A racing quadcopter needs a propeller that turns anticlockwise, seen from above, and lifts 10 N at 26,000 rpm from no more than 0.12 N·m. The class allows a diameter of 5 inches (127 mm). It sits on a flat 10 mm face and is centred by a 5 mm shaft that is plain for the first 4.1 mm above that face. The nut, 8 mm across flats, should bear 6.5 mm above the face; the thread begins 0.6 mm below that.

Renters hit gates and grass with it, so it is a cheap spare that should bend or chip before it shatters. It must need no finishing beyond trimming the gate. Each craft carries two of this hand: 2,000 a year before spares.

Twisted blades in thousands, with no finishing, mean injection moulding. PA6 with 30% glass is stiff enough to hold its pitch and still gives a little in a knock.

The diameter is 124 mm, just inside the class, with three blades. The pitch angle falls from 23° near the hub to 12° at the tip, because the tip moves faster. Seen from above, the blade is widest, 15.5 mm, at about half the radius, and the tip is cut off blunt to keep area where the air is fast.

Each blade weighs about 1.3 g and pulls outward with about 300 N at full speed. Its root section of about 18 mm² then carries some 17 MPa, and lift adds bending to that. Edges are 0.8 mm thick so that the mould fills.

The hub is 13 mm across and 6.5 mm high. Its bore drafts both ways from a 5.1 mm waist at 2.8 mm, which centres it on the plain part of the shaft.

The model, in build123d:

```python
"""Anticlockwise propeller."""

import math
from build123d import *

PROP_R, BLADES, HUB_D, HUB_H, HUB_BORE = 62, 3, 13, 6.5, 5.1  # 5 inch class, bored for the standard M5 shaft
BLADE_EDGE, BLADE_TIP_R, HUB_PARTING, DRAFT = 0.8, 2.5, 2.8, 0.75  # edges and tips thick enough to fill
BLADE = [(3, 4.4, -4.4, 3.7, 20, 2.6), (9, 4.8, -5.8, 3.6, 23, 2.1), (15, 5.5, -7.3, 3.3, 23, 1.7), (21, 6.2, -8.3, 3.2, 21, 1.5),
         (27, 6.7, -8.7, 3.3, 19, 1.4), (33, 7.0, -8.5, 3.3, 18, 1.4), (39, 7.1, -7.9, 3.4, 17, 1.3), (45, 6.9, -7.1, 3.6, 15, 1.3),
         (51, 6.4, -6.1, 3.8, 14, 1.3), (57, 5.6, -5.1, 4.0, 13, 1.3), (63, 4.5, -3.9, 4.2, 12, 1.3)]
AEROFOIL = [(0, 0, 0), (0.15, 0.022, 0.8), (0.4, 0.035, 1), (0.7, 0.026, 0.8), (1, 0, 0)]  # along the chord: camber, share of the thickness


def turned(profile):
    """The half section of a round piece, from radius and height."""
    with BuildSketch(Plane.XZ, mode=Mode.PRIVATE) as section:
        Polygon(*profile, align=None)
    return section.sketch


def camber_line(row):
    """y, z and thickness at the stations of one blade section, from the leading edge back."""
    _, lead, trail, height, pitch, thick = row
    width, rise = lead - trail, math.tan(math.radians(pitch))
    return [(lead - s * width, height + (0.5 - s) * width * rise + camber * width, BLADE_EDGE + share * (thick - BLADE_EDGE)) for s, camber, share in AEROFOIL]


def make_blade():
    lead, trail = BLADE[-1][1] + 0.3, BLADE[-1][2] - 0.3
    with BuildPart() as blade:
        for row in BLADE:
            upper, lower = ([(y, z + side * t / 2) for y, z, t in camber_line(row)] for side in (1, -1))
            with BuildSketch(Plane.YZ.offset(row[0])):
                with BuildLine():
                    Spline(*upper)
                    Line(upper[-1], lower[-1])
                    Spline(*reversed(lower))
                    Line(lower[0], upper[0])
                make_face()
        loft()
        with BuildSketch():  # the bullnose tip
            with BuildLine():
                ThreePointArc((PROP_R - BLADE_TIP_R, lead + 0.7), (PROP_R - 0.9, lead - 1), (PROP_R - 0.3, lead - BLADE_TIP_R))
                ThreePointArc((PROP_R - 0.3, lead - BLADE_TIP_R), (PROP_R - 0.2, 0), (PROP_R - 0.3, trail + BLADE_TIP_R))
                ThreePointArc((PROP_R - 0.3, trail + BLADE_TIP_R), (PROP_R - 0.9, trail + 1), (PROP_R - BLADE_TIP_R, trail - 0.7))
                Polyline((PROP_R - BLADE_TIP_R, trail - 0.7), (PROP_R + 2, trail - 0.7), (PROP_R + 2, lead + 0.7), (PROP_R - BLADE_TIP_R, lead + 0.7))
            make_face()
        extrude(amount=HUB_H, both=True, mode=Mode.SUBTRACT)
    return blade.part


spin = 1

lean, edge, bore, rim = math.tan(math.radians(DRAFT)), 0.4, HUB_BORE / 2, HUB_D / 2
below, above = lean * HUB_PARTING, lean * (HUB_H - HUB_PARTING)  # the bore's waist centres it on the shaft's plain shank
hub = [(bore + below, 0), (rim - below, 0), (rim, HUB_PARTING), (rim - above, HUB_H - edge), (rim - edge, HUB_H), (bore + above, HUB_H), (bore, HUB_PARTING)]
with BuildPart() as prop:
    revolve(turned(hub), Axis.Z)
    with PolarLocations(0, BLADES):
        add(make_blade())
    if spin < 0:
        mirror(about=Plane.XZ, mode=Mode.REPLACE)

result = prop.part
```
